Background: on a small tracked robot, each wheel arm rocks on a fixed journal that stands out from a thin side plate. Design that journal.

Measured from the plate's outer face:
- The plate is 2 mm aluminium with a 4.2 mm hole. An M4 screw passes through the journal and clamps it to the plate, with a 12 mm washer under the head at the outer end.
- The arm's bronze bush has an 8 mm bore, is 12 mm long, and starts about 1.6 mm from the plate. It needs about 0.2 mm of end play.
- The arm rocks through 25°. At full spring travel it tilts the journal on the plate with 1.0 N m.
- It must hold grease between yearly overhauls, in indoor dust.

Needed: 4,000 a year.

A plain tube would stand on the soft plate with a ring of 8 mm, and 1.0 N m would press its edge in with about 22 MPa on top of the screw's clamping. A foot of 16 mm brings that down to 2.5 MPa. It is 1.5 mm thick and also serves as the bush's inner thrust face.

I turn it from 303 stainless, which machines well, doesn't rust under the grease and runs well against bronze. The journal is 7.93 mm, which leaves 0.07 mm in the bush, a little less once that is pressed into its arm. The whole length is 13.7 mm: foot, 12 mm of bush and 0.2 mm of play. The washer therefore clamps against steel and never pinches the arm.

The tilt loads the journal at its ends, so the grease groove goes in the middle, 3 mm wide and 7.2 mm in diameter, where it costs the least bearing surface. Journal, groove and shoulder are cut in one chucking. The bore is 4.1 mm, close on the screw.

The model, in CadQuery:

```python
"""Pivot sleeve. Its wide foot spreads the wheel's moment over the side plate; the groove is packed with lithium grease"""

import cadquery as cq

LEAD_IN = 0.3
SPACER_BORE = 4.1
BUSH_BORE = 8
BUSH_L = 12
END_PLAY = 0.2
SLEEVE_FOOT_D = 16
SLEEVE_FOOT_T = 1.5
SLEEVE_PLAY = 0.07
GREASE_GROOVE_D, GREASE_GROOVE_W = 7.2, 3
SLEEVE_L = SLEEVE_FOOT_T + BUSH_L + END_PLAY


def turned(*outline):
    """Revolves an outline of (diameter, height) about z."""
    return (
        cq.Workplane("XZ")
        .polyline([(d / 2, z) for d, z in outline])
        .close()
        .revolve(360, (0, 0), (0, 1))
    )


GREASE_GROOVE_ZS = [(SLEEVE_FOOT_T + SLEEVE_L + s * GREASE_GROOVE_W) / 2 for s in (-1, 1)]

journal, (low, high) = BUSH_BORE - SLEEVE_PLAY, GREASE_GROOVE_ZS
sleeve = turned(
    (SPACER_BORE, 0), (SLEEVE_FOOT_D, 0), (SLEEVE_FOOT_D, SLEEVE_FOOT_T), (journal, SLEEVE_FOOT_T), (journal, low), (GREASE_GROOVE_D, low),
    (GREASE_GROOVE_D, high), (journal, high), (journal, SLEEVE_L - LEAD_IN), (journal - 2 * LEAD_IN, SLEEVE_L),
    (SPACER_BORE + 2 * LEAD_IN, SLEEVE_L), (SPACER_BORE, SLEEVE_L - LEAD_IN),
)

result = sleeve
```
